The rotating wrist of an arm prosthesis needs a fixed housing at the end of the forearm. Its front face is the datum. The nylon forearm shell ends 4 mm behind it, 52 mm across outside, with a 47.2 mm bore that runs back to 32 mm; three countersunk M3 screws enter at 22.5 mm, 60 degrees apart, the first from straight below and the other two on the arm's inner side. Two 25 × 37 × 7 bearings lie from 0.5 to 7.5 and from 11.5 to 18.5 mm. Behind them a pinion with a tip radius of 4.75 mm turns 14 mm off the axis. A motor plate closes the back at 32 mm, with three M2 screws evenly spaced on a 42.8 mm circle, one of them in line with the middle M3 screw. A 150 N bag hangs up to 98 mm ahead of the face. Sixty are needed a year.

The bag puts 150 × 113 / 11 = 1.5 kN on the front bearing, so I want both bearings in solid metal and on one axis. The housing is turned from 6061 from both ends. Each 36.99 mm seat runs in to a 4 mm web of 34 mm bore, and both outer rings are pressed against that web.

Behind them the bore opens to 38.6 mm. The pinion reaches 14 + 4.75 = 18.75 mm from the axis, so it clears the wall by 0.55 mm; the same bore centres the motor plate. The 47 mm barrel leaves a 4.2 mm wall there, enough for the M3 threads, and for M2 threads 4.5 mm deep in its end.

A 52 mm rim, 4 mm thick, butts against the shell and continues its outline. Between 9 and 16.5 mm the barrel is turned down to 42 mm to save mass, which still leaves 2.5 mm round the rear bearing.

The model, in build123d:

```python
"""Wrist housing. Its front face lies on z = 0; z points to the hand, x down and y to the arm's inner side."""

import math
from build123d import *

TAP_DRILL = {2: 1.6, 2.5: 2.05, 3: 2.5, 4: 3.3, 5: 4.2, 6: 5, 8: 7}
PITCH = {2: 0.4, 2.5: 0.45, 3: 0.5, 4: 0.7, 5: 0.8, 6: 1, 8: 1}
PRESS = 0.01
WRIST_R, RIM_T, BARREL_R, BARREL_END, GEAR_ROOM_R = 26, 4, 23.5, -32, 19.3
WRIST_BEARING = (25, 37, 7)
WRIST_SHOULDER_R = 17
WRIST_BEARINGS = (-7.5, -18.5)
WRIST_WAIST = (-16.5, -9)
WRIST_WAIST_R = 21
WRIST_PLATE_PCD = 42.8
WRIST_PLATE_PHASE = 60
BARREL_SCREWS, BARREL_SCREW_AT = (0, 60, 120), (-22.5, 26.3)  # round the underside and inner side: along, radius of the heads
DOWN = (Align.CENTER, Align.CENTER, Align.MAX)
CUT = Mode.SUBTRACT


def polar(radius, angle):
    return radius * math.cos(math.radians(angle)), radius * math.sin(math.radians(angle))


def circle_of(diameter, count, phase=0):
    return [polar(diameter / 2, phase + 360 * k / count) for k in range(count)]


def facing(point, way):
    """A place at point whose z points along way."""
    return Location(Plane(origin=point, z_dir=way))


def radial(angle, height, radius, slope=0):
    """A place on a round face: z points outward, y up. slope: the face leans outward at its top."""
    return Location((*polar(radius, angle), height)) * Rot(0, 0, angle + 90) * Rot(90 + slope, 0, 0)


def broken(profile):
    """A closed profile of (r, z) points; a third number is the chamfer at that corner."""
    points = []
    for before, here, after in zip(profile[-1:] + profile[:-1], profile, profile[1:] + profile[:1]):
        for other in (before, after) if len(here) > 2 else (None,):
            share = here[2] / math.dist(here[:2], other[:2]) if other else 0
            points.append(tuple(h + (o - h) * share for h, o in zip(here[:2], other or here)))
    return points


def half_section(profile):
    with BuildSketch(Plane.XZ) as sketch:
        with BuildLine():
            Polyline(broken(profile), close=True)
        make_face()
    return sketch.sketch


def blind(diameter, depth):
    """Cuts a hole down z at the active places."""
    Cylinder(diameter / 2, depth, align=DOWN, mode=CUT)


def tapped(size, depth):
    """Cuts a blind thread, with its tap drill 2 pitches deeper."""
    blind(size, depth)
    blind(TAP_DRILL[size], depth + 2 * PITCH[size])


BARREL_SCREW_PLACES = [radial(angle, *BARREL_SCREW_AT) for angle in BARREL_SCREWS]  # in the wrist
WRIST_SEAT_R = (WRIST_BEARING[1] - PRESS) / 2
WRIST_HOUSING = [(GEAR_ROOM_R, BARREL_END, 0.3), (BARREL_R, BARREL_END, 0.5), (BARREL_R, WRIST_WAIST[0]), (WRIST_WAIST_R, WRIST_WAIST[0]), (WRIST_WAIST_R, WRIST_WAIST[1]), (BARREL_R, WRIST_WAIST[1]), (BARREL_R, -RIM_T), (WRIST_R, -RIM_T), (WRIST_R, 0, 1), (WRIST_SEAT_R, 0, 0.4),
                 (WRIST_SEAT_R, WRIST_BEARINGS[0]), (WRIST_SHOULDER_R, WRIST_BEARINGS[0]), (WRIST_SHOULDER_R, WRIST_BEARINGS[1] + WRIST_BEARING[2]), (WRIST_SEAT_R, WRIST_BEARINGS[1] + WRIST_BEARING[2]),
                 (WRIST_SEAT_R, WRIST_BEARINGS[1], 0.3), (GEAR_ROOM_R, WRIST_BEARINGS[1])]
WRIST_PLATE_HOLES = circle_of(WRIST_PLATE_PCD, 3, WRIST_PLATE_PHASE)

with BuildPart() as housing:
    revolve(half_section(WRIST_HOUSING))
    with Locations([facing((*p, BARREL_END), (0, 0, -1)) for p in WRIST_PLATE_HOLES]):
        tapped(2, 4.5)
    with Locations(BARREL_SCREW_PLACES):
        blind(3, 8)

result = housing.part
```
